Design the piece that turns with the toy robot's left leg and passes its ±8° swing to the arm and to the other leg. 200,000 a year, greased once, dry rooms.

Datum: hip axis and the robot's middle plane; x is outward, in mm.

- Leg: a key Ø9 with flats 6.3 apart, which face front and back, from x 16.95 to 13.75, then a pin Ø6 to x 6.4. A 2.3 mm screw with a Ø7 head enters the pin's end.
- Torso: a web's face at x 17.1; a bearing Ø8.7 from x 9.8 to 6.6, its underside only from 8.15 to 6.65, which must carry the leg's inner end: 182 N vertically, 135 N level.
- Rocker: a ball Ø4.6, 14 ahead of the axis at x 15.35, moving up and down. Up to 109 N. It is put in from the front.
- Arm crank: a pin Ø3, from x 13.45 to 17.35, 28.3 above the axis. It swings on a 15 mm radius about a shaft 43.3 above. 3.3 N.

Three jobs meet on one axis: follow the leg, carry its inner end, and drive two neighbours. One acetal moulding does all three and slides well in its ABS bearing. Pin and ball are acetal too, a pair that wears and squeaks when dry, so the grease must go on both.

- A 3.2 mm plate has the keyed hole. From it an 8.5 mm sleeve runs in to x 6.2, 0.2 mm past the leg's pin, so the screw's head clamps the lever and not the pin.
- When pressed down, the sleeve bears on only 1.5 mm: √(182² + 135²) / (8.5 x 1.5) = 17.8 MPa, for a short push.
- The upright arm ends in a closed slot 3.2 mm wide. At 8° the crank's pin has moved out by 0.84 mm, and the slot allows 1.5 mm.
- The fork is open at the front, with flared lips, so the ball slides in at assembly. A prong sees about 109 x 2 / (2.9 x 3.85² / 6) = 30 MPa, half of what acetal takes.
- The fork's outer face is set back 0.3 mm, since the torso's web grows thicker toward the front by its draft.

The model, in build123d:

```python
"""Left hip lever."""

import math
from functools import cache
from build123d import *

LEFT = (1, 0, 0)
RIB_DRAFT = 0.6
PLAY = 0.2
SHOULDER_Z = 112.3
HIP_Z = 69
HIP_WEB_X = 18
WEB = 1.8
HIP_D = 9
HIP_FLATS = 6.4
HIP_PIN_D = 6
SLEEVE_D = 8.5
SLEEVE_END = 6.2
LEVER_T, LEVER_W, FORK_W, ROCKER_Y, BALL_D = 3.2, 7, 11.6, 14, 4.6
LEVER_X = HIP_WEB_X - WEB / 2 - 0.15 - LEVER_T / 2
CRANK_R = 15
CRANK_PIN_D = 3


def spot(pull, at, height=0):
    return Vector(abs(pull[1]) * at[0], abs(pull[0]) * at[0], at[1]) + Vector(pull) * height


def stud(pull, at, d, low, high, draft=0):
    """A round of diameter d at low; with draft it widens toward high."""
    base, length = Plane(spot(pull, at, low), z_dir=Vector(pull) * math.copysign(1, high - low)), abs(high - low)
    if not draft:
        return Solid.make_cylinder(d / 2, length, base)
    return Solid.make_cone(d / 2, d / 2 + length * math.tan(math.radians(draft)), length, base)


def prism(pull, sketch, low, high, draft=0):
    """The sketch, true at low, drawn to high; with draft it widens toward high."""
    plane = Plane.XZ if pull[1] else Plane.YZ
    way, length = plane.z_dir.dot(Vector(pull)), abs(high - low)
    if draft > 0:
        sketch, low, high = wider(sketch, length * math.tan(math.radians(draft))), high, low
    with BuildPart() as body:
        extrude(sketch, amount=length, dir=(0, 0, 1), taper=abs(draft))
        if (high - low) * way < 0:
            mirror(about=Plane.XY, mode=Mode.REPLACE)
    return body.part.moved(plane.offset(low * way).location)


def wider(sketch, by):
    with BuildSketch() as result:
        add(sketch)
        offset(amount=by, kind=Kind.INTERSECTION)
    return result.sketch


def polygon(points, radius=0):
    with BuildSketch() as result:
        with BuildLine():
            turning = sum(a[0] * b[1] - b[0] * a[1] for a, b in zip(points, [*points[1:], points[0]]))
            Polyline(*points[::1 if turning > 0 else -1], close=True)
        make_face()
        if radius:
            fillet(result.vertices(), radius)
    return result.sketch


def oblong(u0, u1, v0, v1, radius=0):
    return polygon(((u0, v0), (u1, v0), (u1, v1), (u0, v1)), radius)


def stadium(a, b, width):
    with BuildSketch() as result:
        SlotCenterPoint(((a[0] + b[0]) / 2, (a[1] + b[1]) / 2), b, width)
    return result.sketch


def hip_key(grow=0):
    with BuildSketch() as key:
        Circle(HIP_D / 2 + grow)
        Rectangle(HIP_FLATS + 2 * grow, 20, mode=Mode.INTERSECT)
    return key.sketch


@cache
def make_left_hip_lever():
    """Keyed on the hip's journal, with a sleeve that runs in the inner web. Its upright arm swings the shoulder crank, and its fork holds a ball of the rocker."""
    reach, faces = SHOULDER_Z - CRANK_R - HIP_Z, (LEVER_X - LEVER_T / 2, LEVER_X + LEVER_T / 2)
    with BuildSketch() as outline:
        Circle(HIP_D / 2 + 2.5)
        add(stadium((0, 0), (0, reach + 1.5), LEVER_W))
        add(oblong(-ROCKER_Y - 3.2, 0, -FORK_W / 2, FORK_W / 2, 2))
        add(stadium((0, reach - 0.7), (0, reach + 1.5), CRANK_PIN_D + PLAY), mode=Mode.SUBTRACT)
        add(stadium((-ROCKER_Y + 0.6, 0), (-ROCKER_Y - 6, 0), BALL_D + PLAY), mode=Mode.SUBTRACT)
        add(polygon(((-ROCKER_Y - 2.4, BALL_D / 2), (-ROCKER_Y - 3.6, BALL_D / 2 + 0.9), (-ROCKER_Y - 3.6, -BALL_D / 2 - 0.9), (-ROCKER_Y - 2.4, -BALL_D / 2))), mode=Mode.SUBTRACT)
    with BuildPart() as lever:
        add([prism(LEFT, outline.sketch, *faces), stud(LEFT, (0, 0), HIP_D + 3, faces[0] - 1.6, faces[0]), stud(LEFT, (0, 0), SLEEVE_D, SLEEVE_END + 2, faces[0], RIB_DRAFT),
             stud(LEFT, (0, 0), SLEEVE_D, SLEEVE_END + 2, SLEEVE_END, -RIB_DRAFT)])
        add([prism(LEFT, hip_key(0.05), faces[1] + 1, faces[0], -RIB_DRAFT), stud(LEFT, (0, 0), HIP_PIN_D + 0.15, faces[0] + 1, SLEEVE_END - 1, -RIB_DRAFT)], mode=Mode.SUBTRACT)
        add(prism(LEFT, oblong(-2 * ROCKER_Y, -HIP_D / 2 - 3, -FORK_W, FORK_W), faces[1] - 0.3, faces[1] + 1), mode=Mode.SUBTRACT)  # the fork clears the web's draft
    return lever.part


result = make_left_hip_lever()
```
